- This is the face by which a prosthetic hand bolts to its wearer's socket.
- Datum: centre of the socket face, angles anticlockwise seen from the hand.
- Socket side: 25 mm pilot; five M4 screws on a 33 mm circle, at -86° and every 72°, entering 4.5 mm; a 3 mm dowel at radius 21, -14°.
- Battery and electrode leads pass through the middle.
- Hand side: five tie rods stand on the flange on a 41 mm circle, at -50° and every 72°. Their 3.9 mm feet are tapped M2.5, 6.5 deep.
- The socket face must stay flat, with nothing standing out of it.
- A cover surrounds the flange with a 50 mm opening.
- Load: 7 N m bending. Sweat and skin contact are possible nearby. Mass counts.
- 50 a year.

The M4 screws settle the thickness: they enter 4.5 mm, so 4.8 mm gives them a full thread and keeps their tips inside. Bending puts 2 × 7 / (5 × 0.0165) = 170 N on the worst of them.

The flange is turned from 6061-T6 bar, so that the mating face and the 25 mm pilot bore come from the lathe. The holes are then drilled, tapped and countersunk. Black anodising protects it.

The tie rods are held by M2.5 screws from the socket side. Their heads are countersunk, because that face has to lie flat on the ring. A head reaches 20.5 + 2.8 = 23.3 mm from the centre, so a 49 mm outside diameter leaves 0.8 mm of flat face inside its 0.4 chamfer, and still clears the cover.

Ten 5 mm holes at 20 mm radius, one on each side of every rod, lighten the ring by about 2.5 g. They keep 2 mm to the rim and to the M4 threads.

The model, in build123d:

```python
"""Socket flange. Its underside, z = 0, is the face that is bolted to the wearer's socket; the leads pass its bore."""

import math
from build123d import *

DRIVES = 5
DRIVE_CLOCK = -86
DRIVE_ANGLES = [DRIVE_CLOCK + k * 360 / DRIVES for k in range(DRIVES)]
GAP_ANGLES = [a + 180 / DRIVES for a in DRIVE_ANGLES]
BASE_D, BASE_T, BASE_BORE, BASE_PCD, BASE_THREAD, BASE_DOWEL, BASE_DOWEL_R = 49, 4.8, 25, 33, 4, 3, 21
BASE_HOLE_D, BASE_HOLE_R = 5, 20  # lighten it
ROD_R = 20.5
EDGE = 0.4
SUNK_HEADS = {2: (4.48, 1.24, 1.3), 2.5: (5.6, 1.55, 1.5)}
CLEAR = {2: 2.4, 2.5: 2.9, 3: 3.2}
UP, DOWN = (Align.CENTER, Align.CENTER, Align.MIN), (Align.CENTER, Align.CENTER, Align.MAX)
FLIP = Rot(180, 0, 0)


def polar(r, angle):
    return r * math.cos(math.radians(angle)), r * math.sin(math.radians(angle))


def sunk_hole(d, length):
    """Clearance hole and countersink, down from z = 0."""
    head = SUNK_HEADS[d][0] / 2
    with BuildPart() as hole:
        Cylinder(CLEAR[d] / 2, length, align=DOWN)
        Cone(CLEAR[d] / 2, head, head - CLEAR[d] / 2, align=DOWN)
    return hole.part


with BuildPart() as flange:
    Cylinder(BASE_D / 2, BASE_T, align=UP)
    Cylinder(BASE_BORE / 2, BASE_T, align=UP, mode=Mode.SUBTRACT)
    chamfer(flange.edges().group_by(Axis.Z)[0], EDGE)
    with PolarLocations(BASE_PCD / 2, DRIVES, DRIVE_CLOCK):
        Cylinder(BASE_THREAD / 2, BASE_T, align=UP, mode=Mode.SUBTRACT)
    with Locations(polar(BASE_DOWEL_R, DRIVE_ANGLES[1])):
        Cylinder(BASE_DOWEL / 2, BASE_T, align=UP, mode=Mode.SUBTRACT)
    with PolarLocations(BASE_HOLE_R, 2 * DRIVES, DRIVE_CLOCK + 90 / DRIVES):
        Cylinder(BASE_HOLE_D / 2, BASE_T, align=UP, mode=Mode.SUBTRACT)
    for a in GAP_ANGLES:
        add(Pos(polar(ROD_R, a)) * FLIP * sunk_hole(2.5, BASE_T), mode=Mode.SUBTRACT)

result = flange.part
```
